- Carries the magnet rotor of a small servo motor and drives a sun gear. Datum: the rear face of the front bearing; plus is forward.
- Front bearing: 8 mm bore, from 0 to +7; inner ring 12.5 mm outside.
- Lip seal on an 8 mm track, from +8 to +11.
- Sun gear: seats at +12, with a stub 4.02 mm across and 8 mm long.
- Rotor parts: 23 mm long in all, from −1 to −24, bores 9.97 and 10 mm, pressed on from the rear.
- Rear bearing: 8 mm bore, from −30 to −37, pushed forward by 30 N.
- Sensor magnet holder: seats at −36, with a stub 4.03 mm across and 4 mm long.
- 0.53 N m peak, 2,940 rpm.
- 500 a year.

Everything on this shaft is pressed on, so the diameters fall toward both ends from one collar. The collar is 12 mm across and 1 mm wide: the front bearing seats on one side and the rotor parts on the other. It stays below the inner ring's 12.5 mm.

Behind it the core is 10.02 mm, knurled for the rotor's press fit. It ends at the rear bearing, where the step down to 8.005 mm gives that bearing its shoulder. The shaft is 48 mm long.

C45 turns well and can be induction hardened just where the seal's lip runs, then ground. Both ends have 4 mm reamed holes, 0.5 mm deeper than their stubs. With the hole, peak torque causes only about 6 MPa of shear, so the fits set the sizes, not strength.

CAD program (CadQuery, mm):

```python
"""Rotor shaft. z = 0 is its front end, at +12 from the brief's datum; +z is forward."""

import cadquery as cq

PLATE = 7  # flange, middle plate and rear plate
PILOT_H = 3
RETAINER_T = 4.5
GEAR_HOUSING_L = 16
BODY_L = 58
TIGHT = 0.02
FIRST_FACE = 5
OUTPUT_FACE = 10
PIN_HEAD_T = 0.6
CHEEK_T = 5
FIRST_CARRIER_T = 3.5
THRUST_T, FLOAT = 0.5, 0.2
STUB_D = 4
STUB_L = 8
OUTPUT_BEARING = (17, 30, 7, 21.2)  # 6903: bore, outside, width, inner ring's outside
CARRIER_BEARING = (30, 42, 7, 33.2)  # 6806
ROTOR_BEARING = (8, 22, 7, 12.5)  # 608, sealed, C3 play for the pressed sun and the warm rotor
RETAINER_SPIGOT_L, SPACER_L, LIP_T = 2.7, 0.8, 1
MOTOR_SEAL = (8, 15, 3)
CORE_D = 10
BALANCE_T = 1.5
COLLAR_D = 12
HOLDER_STUB_L = 4
X_GEAR_HOUSING = -PLATE - GEAR_HOUSING_L
X_MIDDLE = X_GEAR_HOUSING - PLATE
X_REAR = X_MIDDLE - BODY_L
X_RETAINER = PILOT_H - RETAINER_T
X_SPACER = X_RETAINER - RETAINER_SPIGOT_L - SPACER_L
X_FRONT_BEARING = X_SPACER - OUTPUT_BEARING[2]
X_CAGE = X_FRONT_BEARING - 0.5
X_CHEEK = X_CAGE - CHEEK_T
X_OUTPUT_PLANETS = X_CHEEK - FLOAT - OUTPUT_FACE
X_RING = X_OUTPUT_PLANETS - FLOAT
X_CAGE_SHOULDER = X_RING - LIP_T
X_BACK_BEARING = X_CAGE_SHOULDER - CARRIER_BEARING[2]
X_CARRIER_WASHER = X_BACK_BEARING - 1.5 * FLOAT - THRUST_T
X_FIRST_CARRIER = X_CARRIER_WASHER - FIRST_CARRIER_T
X_FIRST_PLANETS = X_FIRST_CARRIER - FLOAT - FIRST_FACE
X_PIN_HEAD = X_FIRST_PLANETS - FLOAT / 2 - PIN_HEAD_T
X_FIRST_RING = X_PIN_HEAD - FLOAT
X_CUP_FLOOR = X_FIRST_RING - THRUST_T
X_ROTOR = X_FIRST_PLANETS - 3 * FLOAT
X_MOTOR_BEARING = X_CUP_FLOOR - MOTOR_SEAL[2] - FLOAT - LIP_T - ROTOR_BEARING[2]
X_STACK_FRONT = X_MOTOR_BEARING - 1 - BALANCE_T
X_REAR_BEARING = X_REAR - ROTOR_BEARING[2]
X_HOLDER = X_REAR_BEARING + 1

ROTOR_JOURNAL_D = ROTOR_BEARING[0] + 0.005  # k5
ROTOR_END, ROTOR_COLLAR, ROTOR_SEAT = X_HOLDER - X_ROTOR, X_STACK_FRONT + BALANCE_T - X_ROTOR, X_REAR - X_ROTOR

journal_r = ROTOR_JOURNAL_D / 2
core_r = (CORE_D + TIGHT) / 2
ROTOR_CONTOUR = [
    (0, 0),
    (journal_r - 0.4, 0),
    (journal_r, -0.4),
    (journal_r, ROTOR_COLLAR + 1),
    (COLLAR_D / 2, ROTOR_COLLAR + 1),
    (COLLAR_D / 2, ROTOR_COLLAR),
    (core_r, ROTOR_COLLAR),
    (core_r, ROTOR_SEAT + 0.3),
    (core_r - 0.3, ROTOR_SEAT),
    (journal_r, ROTOR_SEAT),
    (journal_r, ROTOR_END + 0.3),
    (journal_r - 0.3, ROTOR_END),
    (0, ROTOR_END),
]

result = (
    cq.Workplane("XZ")
    .polyline(ROTOR_CONTOUR)
    .close()
    .revolve(360, (0, 0, 0), (0, 1, 0))
    .faces(">Z")
    .workplane(origin=(0, 0, 0))
    .cskHole(STUB_D, STUB_D + 0.6, 90, depth=STUB_L + 0.5)
    .faces("<Z")
    .workplane(origin=(0, 0, 0))
    .cskHole(STUB_D, STUB_D + 0.6, 90, depth=HOLDER_STUB_L + 0.5)
)
```
